- Needed: 2,000 a year, one for each side of a pickup, to carry an anti-sway bar's bracket under the frame rail.
- Datum: the line through two M10 frame bolts, 82 mm apart lengthwise, and the midpoint between them.
- Above: the rail's flat underside.
- Below, welded on: two upright webs, each 6 mm thick, standing from 19 to 25 mm either side of the bolt line. The outboard web runs from 27 mm behind the midpoint to 50 mm ahead of it, the inboard one 23 mm each way. A 6 mm cross rib stands 16 to 22 mm behind the midpoint.
- An arm swings past 42 mm outboard of the bolt line; stay clear of it.
- Load: 7.2 kN up or down, centred under the bolts.
- Road salt and stones.

The plate spreads the webs' load to two bolts and must lie flat on the rail. I cut it by laser from 6 mm S355, which welds readily and matches the webs' thickness.

It is 120 mm long, which leaves 13.5 mm of metal beyond each 11 mm bolt hole. The inboard edge is 30 mm from the bolt line, 5 mm past the web, so a fillet weld fits there. The outboard edge slopes from about 33 mm at the rear to 27 mm at the front, and its nearest point stays 9 mm from the swinging arm. Corners are rounded at 18 mm.

With no bends or countersinks, the same plate turned over serves the other side of the truck. It is powder coated after welding.

The model, in OpenSCAD:

```openscad
// Top plate.

$fn = 96;

plate_t = 6;
top_half = 60;
top_r = 18;
// inner edge and the outer edge's ends, from the line of the holes
top_inner = -30;
top_front = 26;
top_rear = 34;
frame_hole = 11;  // for 3/8 in or M10 frame bolts
frame_pitch = 82;

eps = 0.01;

module plate() {
    difference() {
        linear_extrude(plate_t)
            offset(r = top_r)
                offset(delta = -top_r)
                    polygon([
                        [top_inner, -top_half],
                        [top_rear, -top_half],
                        [top_front, top_half],
                        [top_inner, top_half]
                    ]);

        for (y = [-frame_pitch / 2, frame_pitch / 2])
            translate([0, y, -eps])
                cylinder(d = frame_hole, h = plate_t + 2 * eps);
    }
}

plate();
```
